This 920 mm length of pressure hull joins two collars, 324 mm outside with 12 mm walls and ends bevelled 5 mm inside and out for a butt weld; it holds out 3 MPa of sea water, and a 299 mm battery rack slides through it. Positions count from the aft end, angles from the top toward starboard: 1/2-20 UNF fittings with 24 mm faces at 100 (58°), 140 and 760 (0°) and 790 (±124°); M4 for an antenna at 70, 98, 182 and 210 (0°), covers at 700 and 820 (0°) and 71 and 129 (58°), sonar arrays at 70, 260, 460, 660 and 850 (±124°), and weight rails at 70, 170, 220, 320, 605, 705, 755 and 855 (±150°). A lifting saddle pulls 5,600 N on M5 at 360, 380, 490 and 509 (±9°). Six are needed a year.

Drawn 6061-T6 tube already has the outside and the bore, so it is only sawn square, spot-faced, drilled and tapped. The collars bring the bevels for the weld.

The 12 mm wall matches the collars. Hoop stress is 3 × 162/12 = 41 MPa, and even an endless tube of this section would buckle only at 8.8 MPa.

Only the five fittings go through the wall. Each has a spot face 24 mm across and 3 mm deep for its face seal, which leaves 9 mm of thread. The 34 M4 and eight M5 holes are blind and flat-bottomed, 7.8 mm deep, so about 4 mm of sound metal stays under each and none needs a seal. A drill point would eat into that. If one foot of the saddle takes the whole pull, its four M5 see 1.4 kN each.

The holes lie in straight rows along the tube, so the mill cuts one row and then the tube is turned to the next angle.

The model, in build123d:

```python
"""Battery tube. z runs forward from its aft end, x points up and y to starboard; the stations in the constants count from the vehicle's stern, 1960 aft of that end.

The program serves every tube of the hull. This one's ends are plain, so no seal bore, lip, key way or notch is cut in them."""

from collections import namedtuple
from math import radians, tan
from build123d import *

HULL_R = 162
HULL_WALL = 12  # drawn tube, its bore within 0.2
ROOM_R = HULL_R - HULL_WALL
SEAL_R = 150.5  # machined bore of the tube ends that are banded or screwed
MOUTH_R, SEAL_LEAD = 152.5, 5.5  # the bore opens at 20 degrees to a mouth that is wider than the free O-ring
RAMP = 2  # the seal bore runs out at 14 degrees, so that a rack slides on
TAIL_X, BOW_X = 880, 3670  # the two joints with radial screws
BAND_X = (1300, 1720, 2970, 3340)
WELD_X = (1960, 2880)  # the long bay is a tube between two machined collars
WELD_BEVEL = 5  # outside and inside, so that the seam is fused right through
HANDLE_EYE = 14
BAND_TURN = -HANDLE_EYE
LIP_R, LIP_L = 159.5, 8  # lip of a tube end, which the band's ridges grip
NECK_R, NECK_L = 155.5, 12  # groove behind the lip
RING_FLANGE = 6
RING_SPIGOT = 36
KEY_ANGLE, KEY_FLOOR = BAND_TURN + 165, 155  # the key that fixes roll lies in the lower notches of the band
KEY_L = 66
KEY_W = 10
PRY_ANGLES, PRY_R, PRY_D, PRY_DEEP = (135, 315), 155, 19.05, 3  # two notches in each banded or screwed tube end take the levers that part a joint
END_SPIGOT, END_SCREW_AT = 55, 12  # screwed joints
END_SCREW_ANGLES = [side * angle for angle in (22.5, 67.5, 120, 165) for side in (1, -1)]  # uneven below, so that tail and bow go on one way only
END_LAND = 19
PORT_D, PORT_PITCH = 12.7, 1.27  # 1/2-20 UNF port for underwater connectors
PORT_SPOT_D, PORT_SPOT = 24, 3  # its spot face
PORT_THREAD = HULL_WALL - PORT_SPOT
BLIND = 6.6  # M4 thread in a flat-bottomed hole, with 4.2 of wall under it
MAST_X = 2100
MAST_SCREWS = (-70, -42, 42, 70)
LIFT_X = 2400
SADDLE_SCREWS = [(x, angle) for x in (-80, -60, 50, 69) for angle in (-9, 9)]  # flush, four at each foot and 14 clear of its weld; the two band clamps round hull and saddle would yield alone
SWITCH_X = 2720
SWITCH_SCREWS = (-60, 60)
CHARGE_X = 2060
CHARGE_ANGLE = 58
CHARGE_SCREWS = (-29, 29)
STROBE_X = 1515
DOME_SCREWS = (-49, 49)
ARRAY_X = 2420
ARRAY_ANGLES = (124, -124)
ARRAY_SCREWS, ARRAY_PORT = (-390, -200, 0, 200, 390), 330
WELL_X = (1490, 3112)  # velocity log and drop weight
WELL_BOSS_D = 176
WELL_OPENING = WELL_BOSS_D + 0.2
TRIM_X, TRIM_ANGLES = (1090, 2155, 2690), (150, -150)  # trim rails under the hull: aft, at the centre of buoyancy and ahead, to starboard and to port
TRIM_RAIL_SCREWS = (-125, -25, 25, 125)
COARSE = {3: 0.5, 4: 0.7, 5: 0.8, 6: 1.0, 8: 1.25}
CLEARANCE = {3: 3.4, 4: 4.5, 5: 5.5, 6: 6.6, 8: 9}
FLIP = Rot(180, 0, 0)
Drilling = namedtuple("Drilling", "places d depth thread pitch length sink reamed flat", defaults=(0, 0, 0, 0, False, False))


def outward(z, angle, r):
    """On a round piece: z points away from its axis, x along it."""
    return Rot(0, 0, angle) * Location(Plane((r, 0, z), x_dir=(0, 0, 1), z_dir=(1, 0, 0)))


def within(frames, places):
    return [frame * place for frame in frames for place in places]


def cleared(places, m, thickness, sunk=False):
    return Drilling(places, CLEARANCE[m], thickness + 1, sink=round(2.24 * m, 2) * sunk)


def tapped(places, m, length, through=False, pitch=None, flat=False):
    pitch = pitch or COARSE[m]
    length += through * (2 * pitch + 0.5)
    return Drilling(places, round(m - pitch, 1), round(length + 1.5 * pitch + 0.1, 1), m, pitch, round(length, 1), flat=flat)


def drill(*drillings):
    """Cuts holes into the part that is being built: to their depth, with the drill's point, thread and countersink."""
    for hole in drillings:
        r, mouth = hole.d / 2, max(hole.thread, hole.d, hole.sink) / 2
        steps = [(mouth, -hole.length), (r, -hole.length)] if hole.thread else [(r, r - mouth)] * bool(hole.sink)
        side = [(0, 0.5), (mouth, 0.5), (mouth, 0), *steps, (r, -hole.depth), (0, -hole.depth - (0 if hole.flat else r / tan(radians(59))))]
        cutter = Solid.revolve(Face(Wire.make_polygon([(x, 0, z) for x, z in side])), 360, Axis.Z)
        with Locations(*hole.places):
            add(cutter, mode=Mode.SUBTRACT)


def half_section(outside, inside=None):
    with BuildSketch(Plane.XZ) as half:
        with BuildLine():
            Polyline(*outside, *(inside or [(0, outside[0][1]), (0, outside[-1][1])])[::-1], close=True)
        make_face()
    return half.sketch


def hoop(r0, r1, z0, z1):
    return half_section([(r1, z0), (r1, z1)], [(r0, z0), (r0, z1)])


def spot_face(places, d, depth):
    with Locations(*places):
        Cylinder(d / 2, 2 * depth, mode=Mode.SUBTRACT)


Tube = namedtuple("Tube", "start end aft fore ports blind well saddle", defaults=((), (), None, ()))  # an end is "band", "screws", "weld", "plain" or "spigot"
TRIM_THREADS = [[(middle + x, a) for a in TRIM_ANGLES for x in TRIM_RAIL_SCREWS] for middle in TRIM_X]
TUBES = {
    "control": Tube(TAIL_X, BAND_X[0] - RING_FLANGE / 2, "screws", "band", blind=TRIM_THREADS[0]),
    "navigation": Tube(BAND_X[0] + RING_FLANGE / 2, BAND_X[1] - RING_FLANGE / 2, "band", "band", [(STROBE_X, 0)], [(STROBE_X + x, 0) for x in DOME_SCREWS], WELL_X[0]),
    "aft collar": Tube(BAND_X[1] + RING_FLANGE / 2, WELD_X[0], "band", "weld"),
    "battery": Tube(*WELD_X, "plain", "plain",
                    [(MAST_X, 0), (SWITCH_X, 0), (CHARGE_X, CHARGE_ANGLE), *[(ARRAY_X + ARRAY_PORT, a) for a in ARRAY_ANGLES]],
                    [*[(MAST_X + x, 0) for x in MAST_SCREWS], *[(SWITCH_X + x, 0) for x in SWITCH_SCREWS], *[(CHARGE_X + x, CHARGE_ANGLE) for x in CHARGE_SCREWS],
                     *[(ARRAY_X + x, a) for a in ARRAY_ANGLES for x in ARRAY_SCREWS], *TRIM_THREADS[1], *TRIM_THREADS[2]], saddle=SADDLE_SCREWS),
    "fore collar": Tube(WELD_X[1], BAND_X[2] - RING_FLANGE / 2, "weld", "spigot"),
    "payload": Tube(BAND_X[2] + RING_FLANGE / 2, BAND_X[3] - RING_FLANGE / 2, "band", "band", well=WELL_X[1]),
    "bow": Tube(BAND_X[3] + RING_FLANGE / 2, BOW_X, "band", "screws"),
}
BORE_DEPTH = {"band": RING_SPIGOT + 2, "screws": END_SPIGOT + 2}


def end_screw_places(z, r):
    return [outward(z, a, r) for a in END_SCREW_ANGLES]


def tube_end_holes(kind):
    """With the end face at z = 0 and the tube below it."""
    return [cleared(end_screw_places(-END_SCREW_AT, HULL_R), 6, HULL_WALL, sunk=True)] * (kind == "screws")


def seal_bore(kind):
    """From the run-out to the mouth."""
    deep, land = -BORE_DEPTH[kind], -END_LAND * (kind == "screws")
    return [(ROOM_R, deep - RAMP), (SEAL_R, deep), (SEAL_R, land - SEAL_LEAD), (MOUTH_R, land), *[(MOUTH_R, -0.5), (MOUTH_R + 0.5, 0)] * bool(land)]


def pry_places(z):
    return [Rot(0, 0, a) * Pos(PRY_R + PRY_D / 2, 0, z) for a in PRY_ANGLES]


def key_seat(z):
    return outward(z, KEY_ANGLE, KEY_FLOOR)


def key_middles(tube):
    return [z for kind, z in ((tube.aft, -RING_FLANGE / 2), (tube.fore, tube.end - tube.start + RING_FLANGE / 2)) if kind in ("band", "spigot")]


KEY_WAY = KEY_L + KEY_W


def cut_key_ways(heights):
    for z in heights:
        with BuildSketch(Plane(key_seat(z))) as way:
            SlotOverall(KEY_WAY, KEY_W)
        extrude(way.sketch, HULL_WALL, mode=Mode.SUBTRACT)


def tube_ends(tube):
    return (tube.aft, FLIP), (tube.fore, Pos(0, 0, tube.end - tube.start))


def tube_side_holes(tube):
    ports = [outward(x - tube.start, a, HULL_R - PORT_SPOT) for x, a in tube.ports]
    blind = [outward(x - tube.start, a, HULL_R) for x, a in tube.blind]
    return [hole for hole in (tapped(ports, PORT_D, PORT_THREAD, True, PORT_PITCH), tapped(blind, 4, BLIND, flat=True)) if hole.places]


def saddle_threads(tube):
    return [tapped([outward(LIFT_X + x - tube.start, a, HULL_R) for x, a in tube.saddle], 5, 6.5, flat=True)] * bool(tube.saddle)


def tube_spot_faces(tube):
    return [outward(x - tube.start, a, HULL_R) for x, a in tube.ports]


tube = TUBES["battery"]

with BuildPart() as part:
    revolve(hoop(ROOM_R, HULL_R, 0, tube.end - tube.start), Axis.Z)
    for kind, end in tube_ends(tube):
        cuts = []
        if kind in BORE_DEPTH:
            cuts.append(half_section(seal_bore(kind)))
        if kind in ("band", "spigot"):
            cuts += [hoop(LIP_R, HULL_R + 1, -LIP_L, 0), hoop(NECK_R, HULL_R + 1, -LIP_L - NECK_L, -LIP_L)]
        if kind == "weld":
            cuts.append(half_section([(HULL_R + 1, -WELD_BEVEL - 1), (HULL_R + 1, 0)], [(HULL_R, -WELD_BEVEL), (HULL_R - WELD_BEVEL, 0)]))
            cuts.append(half_section([(ROOM_R, -WELD_BEVEL), (ROOM_R + WELD_BEVEL, 0)]))
        for cut in cuts:
            revolve(end * cut, Axis.Z, mode=Mode.SUBTRACT)
        drill(*[hole._replace(places=within([end], hole.places)) for hole in tube_end_holes(kind)])
        if kind in BORE_DEPTH:
            spot_face(pry_places(end.position.Z), PRY_D, PRY_DEEP)
    cut_key_ways(key_middles(tube))
    if tube.ports:
        spot_face(tube_spot_faces(tube), PORT_SPOT_D, PORT_SPOT)
    drill(*tube_side_holes(tube), *saddle_threads(tube))
    if tube.well:
        spot_face([outward(tube.well - tube.start, 180, HULL_R)], WELL_OPENING, 4 * HULL_WALL)

result = part.part
```
